- One jaw of a two-part clamp that fixes tools, a sensor and hung boxes to the frame tubes of a field robot.
- Tube: 40 mm outside diameter. Its ends are already built in, so the jaw has to go on from the side.
- Opposite jaw: its parting face stops 0.5 mm short of the tube's axis. Two M8 screws pull the jaws together, square to the parting face and 28.5 mm each side of the axis.
- A flat plate, screw heads or nuts bear on the jaw's back.
- Load: up to 1,000 N pressing toward the tube, if one side's payload rests on a single clamp.
- Room: a box roof lies 56 mm below the tube's axis, and a push button begins 56 mm to one side. Clamps may sit 70 mm apart along the tube.
- Outdoors, wet, fertiliser.
- 250 a year.

The jaw must go on sideways, so it wraps just under half the tube. Its parting face stops 0.5 mm short of the axis; with the opposite jaw that leaves a 1 mm gap, which the screws can close on a tube slightly under size.

I mill it from 6061-T6 bar and anodise it against fertiliser. The section is plain, so a bar needs only the 40 mm half-bore, two 9 mm holes for the M8 screws and 2 mm radii on the back corners.

Width is 76 mm: that leaves 4 mm of metal between bore and screw hole and 5 mm outside the hole. The back is flat, 27 mm from the axis, so 7 mm stands over the tube, and a plate or screw heads seat squarely. That is well inside the 56 mm to the roof, with room for the nuts. At 25 mm along the tube, two clamps 70 mm apart leave 45 mm between them for a spanner.

The part in OpenSCAD (millimetres):

```openscad
// Clamp half.

$fn = 96;

CLEAR = 9;  // ISO 273 medium, M8
TUBE_D = 40;
CLAMP_W = 76;
CLAMP_H = 27;
CLAMP_T = 25;
CLAMP_R = 2;
CLAMP_SPLIT = 0.5;  // half the closing gap of a clamp in two halves
CLAMP_SCREW_X = 28.5;  // screws each side of the tube
eps = 0.1;

module cap_outline(high) {
    difference() {
        hull() {
            translate([-CLAMP_W / 2, CLAMP_SPLIT])
                square([CLAMP_W, high - CLAMP_R - CLAMP_SPLIT]);
            for (x = [-1, 1])
                translate([x * (CLAMP_W / 2 - CLAMP_R), high - CLAMP_R])
                    circle(CLAMP_R);
        }
        circle(d = TUBE_D, $fn = 192);
    }
}

CLAMP_HOLES = [-CLAMP_SCREW_X, CLAMP_SCREW_X];

difference() {
    linear_extrude(CLAMP_T, center = true)
        cap_outline(CLAMP_H);
    for (x = CLAMP_HOLES)
        translate([x, CLAMP_H + eps, 0])
            rotate([90, 0, 0])
                cylinder(d = CLEAR, h = CLAMP_H - CLAMP_SPLIT + 2 * eps);
}
```
